The chest of a small walking robot holds the control board and carries both arms. Datum: mid-plane x = 0, arm axis y = 0 (y rearward), table z = 0; mm.
- Abdomen below, top at z 125.3: M2 screws at x ±18.9, y −22 and 25; two 2.4 pegs, 1.6 high, at x ±18.9, y 4.5, whose spacing scatters by 0.3.
- Arm brackets on faces at x ±24: M2 screws at y −7.5 and 11.5, z 141 and 148; a key 6 × 11 × 0.8 centred at y 2, z 142.8. A stalled arm puts 210 N mm on each, about y.
- Board 36.8 wide, y −27.5 to 26.5, underside at z 129.8, M2 screws at x ±14.2, y ±23.8. It goes in from above; three supply wires drop from it at y −23.5.
- Lid at z 156.3 and back wall at y 32.6, screwed on through the chest's walls.
- Front face at y −30.5: the two leads of an LED eye come in at x 6, z 155; armour can be screwed on with M2 screws at x ±19.8, z 129.3 and 139.
- Indoors; 50 a year.

The board goes in from above and the back wall is separate, so the chest is a tray, open at top and rear. It is printed in PETG on its floor, which needs no tooling for 50 a year.

Walls are 2 mm, too thin for the arm screws. Ribs 3.2 mm thick stand behind them and give 5.2 mm of depth. A stalled arm pulls 210 / 7 = 30 N on a pair of screws, or 15 N each. The ribs start at 45 degrees, so they print without support, and leave 0.4 mm beside the board on each side. Shallow mortises take the brackets' keys.

One abdomen peg enters a 2.6 mm hole, the other a 2.6 × 3.2 mm slot. Together they take up 0.5 mm of spacing error, and the screw holes beside them are 2.6 mm to match. The board stands on 2.5 mm bosses whose pilots run on through the floor, for 4.5 mm of depth. A window in the floor lets the supply wires down. The front also has four small pilots and a notch at its top edge.

CAD program (CadQuery, mm):

```python
"""Chest."""

import cadquery as cq

FIT = 0.2
LEAD_IN = 0.3
PILOT = 1.6
CLEAR = 2.3
SPOT_D, SPOT_H = 4.2, 0.4  # spot faces give the chest's screws two diameters of thread
TENON_H, TENON_FIT = 0.8, 0.1  # pieces that are screwed face to face are located by a tenon
WALL = 2
CHEST_X, CHEST_FRONT, CHEST_BACK, CHEST_Z, LID_Z = 24, -30.5, 35, 125.3, 156.3
CHEST_IN = CHEST_X - WALL
BACK_T = 2.4
BACK_IN = CHEST_BACK - BACK_T
ARMOUR_HOLES = [(x, z) for x in (19.8, -19.8) for z in (129.3, 139)]
RIB_X, RIB_W, RIB_Z = 18.8, 5, 135
SIDE_PAD_T, SIDE_PAD_Y, SIDE_PAD_TOP = 2, 20, 133.5
BACK_SCREW_Y = 29.8
BACK_SCREW_LOW = 130
TOP_SCREW_Z = 153.8
LID_SCREW_X = 19.8
LID_SCREW_Y = 4
RAIL_Z = 151.5
EYE_X = 6
EYE_Z = 155
WAIST_X = 21
WAIST_SIDE = 4.2
WAIST_SCREW_X = WAIST_X - WAIST_SIDE / 2
WAIST_SCREWS = [(x, y) for x in (WAIST_SCREW_X, -WAIST_SCREW_X) for y in (-22, 25)]  # their heads lie clear of the board's soldered pins
WAIST_PEG_Y = 4.5
WAIST_PEG_D = 2.4
WAIST_CLEAR, WAIST_SLOT = 2.6, 0.6  # the chest's floor has ISO 273 coarse holes for the screws, a hole for the left peg and a slot for the right one
SHOULDER_Z = 144.5
FORK_BOTTOM = -7.2
FORK_SCREWS = [(y, z) for y in (-7.5, 11.5) for z in (3.5, -3.5)]
FORK_TENON_Y, FORK_TENON = 2, (6, 11)
BOARD_BOSS = 2.5
BOARD_Z = CHEST_Z + WALL + BOARD_BOSS
BOARD_SCREWS = [(x, y) for x in (14.2, -14.2) for y in (-23.8, 23.8)]
INLET_Y = -23.5
INLET_PITCH = 4.8


def block(xs, ys, zs):
    """A box between two values of x, of y and of z."""
    return cq.Workplane("XY", origin=(xs[0], ys[0], zs[0])).box(
        xs[1] - xs[0], ys[1] - ys[0], zs[1] - zs[0], centered=False
    )


def both(half):
    return -half, half


def bore(body, plane, points, d, depth):
    """Holes from a face inward, with a lead-in at their mouths."""
    return body.copyWorkplane(plane).pushPoints(points).cskHole(d, d + 2 * LEAD_IN, 90, depth)


def spot_faced(body, plane, points, depth):
    """Clearance holes with their screws' heads let in a little."""
    return body.copyWorkplane(plane).pushPoints(points).cboreHole(CLEAR, SPOT_D, SPOT_H, depth)


FORK_TENON_Z = FORK_BOTTOM + FORK_TENON[1] / 2


def make_chest():
    floor = CHEST_Z + WALL

    # one half of the shell, with all that its side carries
    chest = (
        block((0, CHEST_X), (CHEST_FRONT, BACK_IN), (CHEST_Z, LID_Z))
        .cut(block((0, CHEST_IN), (CHEST_FRONT + WALL, BACK_IN), (floor, LID_Z)))
        .union(block((CHEST_X, CHEST_X + SIDE_PAD_T), (SIDE_PAD_Y, BACK_IN), (CHEST_Z, SIDE_PAD_TOP)))
    )
    for y in sorted({y for y, _ in FORK_SCREWS}):  # ribs behind the fork screws
        rib = (
            cq.Workplane("XZ", origin=(0, y + RIB_W / 2, 0))
            .polyline([
                (CHEST_IN, RIB_Z),
                (RIB_X, RIB_Z + CHEST_IN - RIB_X),
                (RIB_X, RAIL_Z - FIT),
                (CHEST_IN, RAIL_Z - FIT),
            ])
            .close()
            .extrude(RIB_W)
        )
        chest = chest.union(rib)
    shoulder = cq.Workplane("YZ", origin=(CHEST_X, 0, SHOULDER_Z))
    chest = bore(chest, shoulder, FORK_SCREWS, PILOT, CHEST_X - RIB_X)
    side = cq.Workplane("YZ", origin=(CHEST_X, 0, 0))
    chest = spot_faced(chest, side, [(y, TOP_SCREW_Z) for y in (LID_SCREW_Y, BACK_SCREW_Y)], WALL)
    pad = cq.Workplane("YZ", origin=(CHEST_X + SIDE_PAD_T, 0, 0))
    chest = spot_faced(chest, pad, [(BACK_SCREW_Y, BACK_SCREW_LOW)], WALL + SIDE_PAD_T)
    # the recess for the fork's tenon
    mortise = (
        cq.Workplane("YZ", origin=(CHEST_X, FORK_TENON_Y, SHOULDER_Z + FORK_TENON_Z))
        .rect(*(size + 2 * TENON_FIT for size in FORK_TENON))
        .extrude(-(TENON_H + FIT))
    )
    chest = chest.cut(mortise).mirror("YZ", union=True)

    front = cq.Workplane("XZ", origin=(0, CHEST_FRONT, 0))
    chest = spot_faced(chest, front, [(x, TOP_SCREW_Z) for x in both(LID_SCREW_X)], WALL)
    chest = chest.copyWorkplane(front).pushPoints(ARMOUR_HOLES).hole(PILOT, WALL)

    # the waist's peg hole and slot
    underside = cq.Workplane(cq.Plane((WAIST_SCREW_X, WAIST_PEG_Y, CHEST_Z), (1, 0, 0), (0, 0, -1)))
    chest = bore(chest, underside, [(0, 0)], WAIST_PEG_D + FIT, WALL)
    slot_d = WAIST_PEG_D + FIT
    mouth_d = slot_d + 2 * LEAD_IN
    slot_at = (-WAIST_SCREW_X, WAIST_PEG_Y, CHEST_Z)
    chest = chest.cut(
        cq.Workplane("XY", origin=slot_at).slot2D(WAIST_SLOT + slot_d, slot_d).extrude(WALL)
    ).cut(
        cq.Workplane("XY", origin=slot_at).slot2D(WAIST_SLOT + mouth_d, mouth_d).extrude(LEAD_IN, taper=45)
    )

    inside = cq.Workplane("XY", origin=(0, 0, floor))
    bosses = (
        cq.Workplane("XY", origin=(0, 0, floor))
        .pushPoints(BOARD_SCREWS)
        .circle(5 / 2)
        .extrude(BOARD_BOSS)
    )
    chest = chest.union(bosses)
    board = cq.Workplane("XY", origin=(0, 0, BOARD_Z))
    chest = bore(chest, board, BOARD_SCREWS, PILOT, BOARD_BOSS + WALL)
    chest = chest.copyWorkplane(inside).pushPoints(WAIST_SCREWS).hole(WAIST_CLEAR, WALL)

    # the way of the supply wires, and the notch for the eye's leads
    chest = chest.cut(block(both(INLET_PITCH + 2.5), (INLET_Y - 2, INLET_Y + 7), (CHEST_Z, floor)))
    chest = chest.cut(
        block((EYE_X - 2.5, EYE_X + 2.5), (CHEST_FRONT, CHEST_FRONT + WALL), (EYE_Z - 2.5, LID_Z))
    )
    return chest


result = make_chest()
```
